- Encloses a potted 400 V rectifier; V-0; 30,000 a year. Datum: module centre, z from the heat sink.
- Glued on a baseplate, 58.4 × 48 mm, 64.6 mm long over the ears at its ends, top at z 4. Holds two oval bushes, 8.7 × 7.7 mm, z 3.6 to 5.1, at x ±25, under 10 mm washers.
- Lowered over upright copper pads, 10 × 1 mm, at (±14.6, ±13.7) and (5.4, 0).
- Corner screws at (±20, ±13.7): separate nut blocks, 12.6 mm wide, z 22.2 to 28, with 8.8 mm spigots.
- Centre: holds an M5 nut against 3 N m below a pad at z 33.05. Screw tip reaches z 24.2.
- Gate blades, 2.8 × 0.8 mm, tips at z 33, at x 0 and ±6, y ±13.7, for sleeved receptacles. Epoxy surrounds them up to z 24.5, on gel at z 16.5.
- Two phases' leads at x 14.6 come within 2.4 mm, at y −5.0 and −7.4.

Glass-filled PBT is moulded in a two-plate tool parted at the rim, with the bushes as inserts. Outer walls are 1.5 mm with 1.5° of draft. The bushes stand 0.1 mm above the 1 mm flanges, so the washers press on metal.

Channels 10.4 mm wide admit the washers. Beside them rise four towers to z 28, notched for the nut blocks. Their open seats also let the gel in.

Slots of 10.6 × 1.3 mm have funnels beneath, because five pads must find them at once.

The centre nut sits in a hexagon 8.15 mm across flats, over a closed well 5 mm deep for the screw's tip.

Each gate blade gets a well of 5 × 6.4 mm, 9.5 mm deep. A skirt under each row reaches z 14.5, 2 mm into the gel, so the epoxy cannot spread. A 0.9 mm rib, equally deep, parts the two phases where air lies above the gel.

A rebate inside the rim takes the silicone bead.

The model, in build123d:

```python
"""Housing."""

from math import radians, tan
from build123d import *

BASE_L, BASE_W, BASE_T, BASE_R = 58.4, 48, 4, 3.5
OVER_EARS, EAR_ROOT, EAR_TIP, EAR_R = 64.6, 19, 12.4, 2
BOLT_PITCH, BOLT_L, BOLT_W = 50, 6.3, 5.3  # slots for two M5 bolts (ISO 273, fine) on 10 mm washers (ISO 7089)
BUSH_WALL, FLANGE_T, FLANGE_INSET = 1.2, 1, 0.5
DRAFT, INSET = 1.5, 0.2
WALL = 1.5
TOWER_Z, TOWER_R = 28, 1.2
DECK_Z, DECK_L, DECK_BEVEL, DECK_R = 33, 27.6, 2, 1
CHANNEL_X, CHANNEL_W, CHANNEL_R, MOUTH_R = 19.6, 10.4, 0.4, 1.3
NOTCH_W, NOTCH_Z = 12.8, 22.2
WELL_L, WELL_W, WELL_PITCH = 5, 6.4, 6
WELL_DEPTH, WELL_WALL, INNER_R, PLAY = 9.5, 1.2, 0.5, 0.1
THROAT, FUNNEL, FUNNEL_END = (2.2, 4.2), 0.8, 0.3  # the way through a well's floor; how far funnels widen, and a leg's at its ends
SKIRT_Z = 14.5  # the wells' walls and the barrier between AC1 and AC3 reach down into the gel
BARRIER_X, BARRIER_Y, BARRIER_T = 10.5, -6.2, 0.9
BEAD_W, BEAD_H = 0.6, 0.8  # rebate in the rim for the silicone bead
POLE_X, POLE_Y = 20, 13.7
STRIP_T = 1
PAD_W = 10
LEG_X = 5.4
POCKET_AF, POCKET_H, POCKET_SLIT, TIP_D, TIP_DEPTH = 8.15, 4.8, 2, 5.8, 5
SLOPE = tan(radians(DRAFT))
CEILING_Z, BOSS_Z, WELL_Z = NOTCH_Z - WALL, DECK_Z - POCKET_H - WELL_WALL, DECK_Z - WELL_DEPTH
ROW_L = 2 * WELL_PITCH + WELL_L
BUSH_L, BUSH_W = BOLT_L + 2 * BUSH_WALL, BOLT_W + 2 * BUSH_WALL
SLOT_W, SLOT_T = PAD_W + 6 * PLAY, STRIP_T + 3 * PLAY
NOTCH_X = POLE_X - LEG_X + SLOT_T / 2
SPIGOT_R = TIP_D / 2 + WALL
AC1, AC3 = Pos(POLE_X, POLE_Y), Pos(POLE_X, -POLE_Y)
AC2 = Rot(Z=180)
PLUS, MINUS = AC2 * AC3, AC2 * AC1
TOWERS = [PLUS, MINUS, AC1, AC3]
SIDES = [Rot(Z=0), Rot(Z=180)]
GATES = [Rot(Z=90 - 90 * side) * Pos(side * n * WELL_PITCH, POLE_Y) for side in (1, -1) for n in (1, 0, -1)]


def base_corners():
    """The baseplate's outline as (x, y, corner radius)."""
    x = BASE_L / 2
    upper = [(OVER_EARS / 2, EAR_TIP / 2, EAR_R), (x, EAR_ROOT / 2, EAR_R), (x, BASE_W / 2, BASE_R)]
    end = [(x, -y, r) for x, y, r in reversed(upper)] + upper
    return end + [(-x, -y, r) for x, y, r in end]


def base_outline():
    with BuildSketch() as outline:
        with BuildLine():
            FilletPolyline(*[(x, y) for x, y, r in base_corners()], radius=[r for x, y, r in base_corners()], close=True)
        make_face()
    return outline.sketch


def case_outline(wall=0):
    """The case at its foot, with a bolt channel at each end; with a wall, its inside."""
    length, width = BASE_L - 2 * (INSET + wall), BASE_W - 2 * (INSET + wall)
    with BuildSketch(Plane.XY.offset(BASE_T)) as outline:
        RectangleRounded(length, width, BASE_R - INSET - wall)
        with GridLocations(BASE_L, 0, 2, 1):
            RectangleRounded(BASE_L - 2 * (CHANNEL_X - wall), CHANNEL_W + 2 * wall, CHANNEL_R + wall, mode=Mode.SUBTRACT)
    return outline.sketch


def towers():
    """The case up to the towers' tops, solid."""
    with BuildPart() as body:
        extrude(case_outline(), TOWER_Z - BASE_T, taper=DRAFT)
        upright = body.edges().filter_by_position(Axis.Z, BASE_T + PLAY, TOWER_Z - PLAY)
        mouths = upright.filter_by_position(Axis.Y, -CHANNEL_W, CHANNEL_W).group_by(Axis.X)
        fillet(mouths[0] + mouths[-1], MOUTH_R)
        fillet(body.edges().group_by(Axis.Z)[-1], TOWER_R)
    return body.part


def deck(wall=0):
    """The raised middle of the case, solid; with a wall, its inside."""
    grow = 2 * (TOWER_Z - BASE_T) * SLOPE
    with BuildPart() as body:
        with BuildSketch(Plane.XY.offset(BASE_T)):
            Rectangle(DECK_L + grow - 2 * wall, BASE_W - 2 * (INSET + wall))
        extrude(amount=DECK_Z - BASE_T - wall, taper=DRAFT)
        chamfer(body.edges().group_by(Axis.Z)[-1], DECK_BEVEL - wall / 2)
        fillet(body.edges().filter_by_position(Axis.Z, BASE_T + PLAY, DECK_Z), DECK_R)
    return body.part


def funnel(z, length, width, end):
    """A lead-in from below for what passes through a wall whose underside is at z."""
    with BuildPart() as lead:
        with BuildSketch(Plane.XY.offset(z)):
            Rectangle(length + 2 * FUNNEL, width + 2 * end)
        with BuildSketch(Plane.XY.offset(z + WELL_WALL)):
            Rectangle(length, width)
        loft()
    return lead.part


def trough():
    # The room inside the skirt under a row of wells, with a throat into each
    with BuildPart() as inside:
        with BuildSketch(Plane.XY.offset(SKIRT_Z)):
            with Locations((0, POLE_Y)):
                RectangleRounded(ROW_L, WELL_W, INNER_R)
        extrude(amount=WELL_Z - WELL_WALL - SKIRT_Z, taper=DRAFT / 2)
        add([gate * funnel(WELL_Z - WELL_WALL, *THROAT, FUNNEL) for gate in GATES[:3]])
    return inside.part


def wells():
    """A row of three gate wells."""
    with BuildPart() as row:
        with BuildSketch(Plane.XY.offset(DECK_Z)):
            with Locations(*GATES[:3]):
                RectangleRounded(WELL_L, WELL_W, INNER_R)
        extrude(amount=-WELL_DEPTH, taper=DRAFT)
    return row.part


def room():
    # The inside of the case, which the mould's core forms
    with BuildPart() as inside:
        extrude(case_outline(WALL), CEILING_Z - BASE_T, taper=DRAFT)
        add(deck(WALL))
        with BuildSketch(Plane.XY.offset(CEILING_Z)):  # under the shelves between the towers
            RectangleRounded(2 * (CHANNEL_X - WALL - PLAY - (CEILING_Z - BASE_T) * SLOPE), 2 * (POLE_Y - NOTCH_W / 2 - WALL), INNER_R)
        extrude(amount=TOWER_Z - WALL - CEILING_Z, taper=DRAFT)
        with BuildSketch(Plane.XY.offset(SKIRT_Z)):  # blocks round the gate wells, and the barrier
            with GridLocations(0, 2 * POLE_Y, 1, 2):
                RectangleRounded(ROW_L + 2 * WELL_WALL, WELL_W + 2 * WELL_WALL, WELL_WALL)
            with Locations((BARRIER_X, BARRIER_Y)):
                Rectangle(CHANNEL_X - BARRIER_X, BARRIER_T, align=(Align.MIN, Align.CENTER))
        extrude(amount=DECK_Z - SKIRT_Z, taper=-DRAFT / 2, mode=Mode.SUBTRACT)
        add([side * trough() for side in SIDES])
        with BuildSketch(Plane.XY.offset(BOSS_Z)):  # boss round the middle nut and its leg
            RegularPolygon(POCKET_AF / 2 + WALL, 6, major_radius=False)
            with Locations((LEG_X - WALL / 2, 0)):
                Rectangle(SLOT_T + 3 * WALL, SLOT_W + 2 * WALL)
        extrude(amount=DECK_Z - BOSS_Z, taper=-DRAFT, mode=Mode.SUBTRACT)
        for z, places in ((CEILING_Z, TOWERS), (BOSS_Z, [AC2])):  # funnels that lead the upright pads into their slots
            add([place * Pos(-LEG_X, 0) * funnel(z, SLOT_T, SLOT_W, FUNNEL_END) for place in places])
        with BuildSketch(Plane.XY.offset(BOSS_Z - TIP_DEPTH)):  # closed well for the screw's tip
            Circle(TIP_D / 2 + WELL_WALL)
        extrude(amount=TIP_DEPTH + WELL_WALL, taper=-DRAFT, mode=Mode.SUBTRACT)
    return inside.part


def bead():
    """The rim's rebate, with all that it surrounds."""
    return extrude(case_outline(WALL - BEAD_W), BEAD_H, taper=DRAFT)


def nut_pocket(top):
    """A hexagon that holds an M5 nut by all six flats; one corner runs out at the terminal's leg."""
    with BuildPart() as pocket:
        with BuildSketch(Plane.XY.offset(top - POCKET_H)):
            RegularPolygon(POCKET_AF / 2, 6, major_radius=False)
            Rectangle(LEG_X, POCKET_SLIT, align=(Align.MAX, Align.CENTER))
        extrude(amount=POCKET_H, taper=-DRAFT / 2)
        with BuildSketch(Plane.XY.offset(top - POCKET_H)):
            Circle(TIP_D / 2)
        extrude(amount=-TIP_DEPTH, taper=DRAFT)
    return pocket.part


with BuildPart() as housing:
    add(towers())
    add(deck())
    with BuildSketch(Plane.XY.offset(BASE_T)):  # flanges on the ears
        add(base_outline())
        offset(amount=-FLANGE_INSET)
        with GridLocations(BOLT_PITCH, 0, 2, 1):
            SlotOverall(BUSH_L, BUSH_W, mode=Mode.SUBTRACT)
    extrude(amount=FLANGE_T)
    add(room(), mode=Mode.SUBTRACT)
    add(bead(), mode=Mode.SUBTRACT)
    with BuildSketch(Plane.XY.offset(NOTCH_Z)):  # notches for the nut holders
        with Locations(*TOWERS), Locations((NOTCH_X - POLE_X, 0)):
            Rectangle(BASE_L / 2 - NOTCH_X, NOTCH_W, align=(Align.MIN, Align.CENTER))
    extrude(amount=TOWER_Z - NOTCH_Z, taper=-DRAFT / 2, mode=Mode.SUBTRACT)
    with BuildSketch(Plane.XY.offset(CEILING_Z)):  # slots for the legs; seats for the holders, which the gel is poured through
        with Locations(*TOWERS):
            Circle(SPIGOT_R + PLAY)
            Rectangle(LEG_X, 2 * (SPIGOT_R + PLAY), align=(Align.MAX, Align.CENTER))
            with Locations((-LEG_X, 0)):
                Rectangle(SLOT_T, SLOT_W)
    extrude(amount=TOWER_Z - CEILING_Z, taper=-DRAFT / 2, mode=Mode.SUBTRACT)
    add([side * wells() for side in SIDES], mode=Mode.SUBTRACT)
    with BuildSketch(Plane.XY.offset(BOSS_Z)):  # slot for the upright AC2 pad
        with Locations((LEG_X, 0)):
            Rectangle(SLOT_T, SLOT_W)
    extrude(amount=DECK_Z - BOSS_Z, taper=-DRAFT / 2, mode=Mode.SUBTRACT)
    fulcrum = housing.edges().filter_by(Axis.Y).group_by(Axis.Z)[-1].filter_by_position(Axis.X, LEG_X - SLOT_T, LEG_X)
    fillet(fulcrum, STRIP_T)  # the pad is folded over it
    add(AC2 * nut_pocket(DECK_Z), mode=Mode.SUBTRACT)

result = housing.part
```
